- Closes the front of a road sweeper's chassis, carries the brush linkage and gives two towing points.
- Datum: centreline, road level. Two rails, 80 wide and 160 high, butt on its back at ±387, tops at 815.
- Cross beams 80 × 80 lie behind it at heights 460 and 750; uprights stand behind ±387 from 410 up.
- Decks lie on top at 815, outward from ±347. Cab pedestals stand from ±275 to ±427, above 820. The cab floor's underside is at 940.
- On its front: arm pivots at ±190, heights 460 and 710; two cylinder towers at ±75, from 760 to 930; a chain anchor at 222 right, 860 up.
- An 80 mm grommet for hoses sits at 174 left, height 875.
- Loads: 5 kN forward at each towing point; 14.5 kN from the lift cylinder, pulling forward and down at height 1,105.
- Outdoors, stones and spray. 150 a year.

One flat plate can join rails, pivots, towers and towing points, so I laser-cut it from 15 mm S355 and paint it after welding.

The outline follows its neighbours. It is 854 mm wide below the decks, then steps in to a 550 mm neck between the pedestals. The neck stops at 930, 10 mm under the cab floor. At the neck's foot the cylinder bends it with about 3.7 kN m, or 178 MPa if the full width shares it.

The towing eyes hang below the plate's lower edge, clear of the beams and uprights behind it. Each is 150 mm wide with an 80 mm hole and 35 mm of metal round it. A 5 kN pull bends the weakest section at 128 MPa. The eyes reach down to 285 mm above the road.

The hose hole leaves a 15 mm web at the top edge, one plate thickness.

CAD program (CadQuery, mm):

```python
"""Front plate. With two towing eyes, and the hole that the hoses pass.

z = 0 lies 400 above the road; the front face is at x = 0.
"""

import cadquery as cq

SIDES = (-1, 1)
DECK_Z = 820
DECK_T = 5
FRONT_T = 15
FRONT_Z = 400
FRONT_TOP = 930
RAIL_W = 80
RAIL_Y = 387
RAIL_TOP, RAIL_IN, RAIL_OUT = DECK_Z - DECK_T, RAIL_Y - RAIL_W / 2, RAIL_Y + RAIL_W / 2
PEDESTAL_Y = 351
HOSE_HOLE, HOSE_HOLE_D = (-174, 875), 80


def symmetric(half):
    return half + [(-x, y) for x, y in reversed(half)]


half = [(255, FRONT_Z), (255, 285), (405, 285), (405, FRONT_Z), (RAIL_OUT, FRONT_Z), (RAIL_OUT, RAIL_TOP), (RAIL_IN, RAIL_TOP),
        (RAIL_IN, DECK_Z), (2 * PEDESTAL_Y - RAIL_OUT, DECK_Z), (2 * PEDESTAL_Y - RAIL_OUT, FRONT_TOP)]

result = (
    cq.Workplane("YZ")
    .polyline([(y, z - FRONT_Z) for y, z in symmetric(half)])
    .close()
    .extrude(FRONT_T)
    # round the lower corners of the towing eyes
    .edges("|X")
    .edges("<Z")
    .fillet(70)
    .faces(">X")
    .workplane(origin=(0, 0, 0))
    .pushPoints([(s * 330, -40) for s in SIDES])
    .hole(80)
    .pushPoints([(HOSE_HOLE[0], HOSE_HOLE[1] - FRONT_Z)])
    .hole(HOSE_HOLE_D)
)
```
